Camera cradles up to 400 mm long clamp on this rail under a drone, which uses two of them; 100 are needed a year. Measured from the rail's middle, M4 threads in the airframe wait at y = ±102 and ±204 behind a flat floor 1.5 mm thick. The clamps follow STANAG 4694: 21.2 mm over the flanks, faces at 45° through corners 19 mm apart at 1.43 and 4.17 mm from the clamping face, and cross slots 5.35 wide and 3 deep at 10 mm pitch, which nothing may obstruct. At full thrust the rail carries 70 N, outdoors and in rain.

The standard fixes the outer section and the slots, so what is left to me is length, height, fixing and weight. I mill the rail from 6061 flat bar in two set-ups.

At 450 mm it runs 21 mm past the outer screws and takes a 400 mm cradle with room to shift it for balance. That gives 44 slots.

The rail is 10 mm high. Its four screws sit in 8 mm counterbores with 4 mm of metal under the heads. An M4 button head is 2.2 mm high, so it ends at 6.2 mm, 0.8 mm below the slot floors at 7 mm, and a clamp's lug can pass over it.

From the floor side I hollow the rail between the screws, 12.6 mm wide and 6 mm deep. This leaves 1.5 mm walls at the neck and 1 mm under the slots, with solid metal round every screw.

The model, in CadQuery:

```python
"""Payload rail, drawn upside down: z = 0 lies against the drone's floor, and the clamping face looks to +z, which is down on the drone."""

import cadquery as cq

CLEAR = {2.2: 2.5, 2.5: 2.9, 2.9: 3.4, 3: 3.4, 4: 4.5, 5: 5.5}      # clearance holes
RAIL_W = 21.2
RAIL_NECK = 15.6
RAIL_H = 10
RAIL_GAUGE_W, RAIL_GAUGE_H, RAIL_GAUGE_DEPTH = 19, 2.74, 4.17
RAIL_SLOT, RAIL_SLOT_DEPTH, RAIL_PITCH = 5.35, 3, 10
RAIL_CHANNEL = (12.6, 6)                          # hollow under the rail
RAIL_FOOT = 4                                     # metal under a screw's head, which stays 0.8 under the slots' floor
PAYLOAD_RAIL_L, PAYLOAD_RAIL_HOLES = 450, (-204, -102, 102, 204)


def rail_flanks():
    """Half of the STANAG 4694 section, from the foot up: two faces at 45 degrees through the gauge's corners."""
    over, lower = (RAIL_W - RAIL_GAUGE_W) / 2, RAIL_H - RAIL_GAUGE_DEPTH
    upper = lower + RAIL_GAUGE_H
    return [(RAIL_NECK / 2, 0), (RAIL_NECK / 2, lower - (RAIL_GAUGE_W - RAIL_NECK) / 2), (RAIL_W / 2, lower + over), (RAIL_W / 2, upper - over),
            (RAIL_GAUGE_W / 2 - (RAIL_H - upper), RAIL_H)]


length = PAYLOAD_RAIL_L
holes = PAYLOAD_RAIL_HOLES

half, stops = rail_flanks(), [-length / 2, *holes, length / 2]
top = cq.Workplane("XY", origin=(0, 0, RAIL_H))

bar = (
    cq.Workplane("XZ")
    .polyline([*half, *[(-x, z) for x, z in reversed(half)]])
    .close()
    .extrude(length / 2, both=True)
    .copyWorkplane(top)
    .rarray(RAIL_PITCH, RAIL_PITCH, 1, round(length / RAIL_PITCH) - 1)
    .rect(2 * RAIL_W, RAIL_SLOT)
    .cutBlind(-RAIL_SLOT_DEPTH)
)

for start, end in zip(stops, stops[1:]):
    if end - start > 30:
        channel = (
            cq.Workplane("XY")
            .center(0, (start + end) / 2)
            .slot2D(end - start - 14, RAIL_CHANNEL[0], 90)
            .extrude(RAIL_CHANNEL[1])
        )
        bar = bar.cut(channel)

result = (
    bar.copyWorkplane(top)
    .pushPoints([(0, y) for y in holes])
    .cboreHole(CLEAR[4], 8, RAIL_H - RAIL_FOOT)
)
```
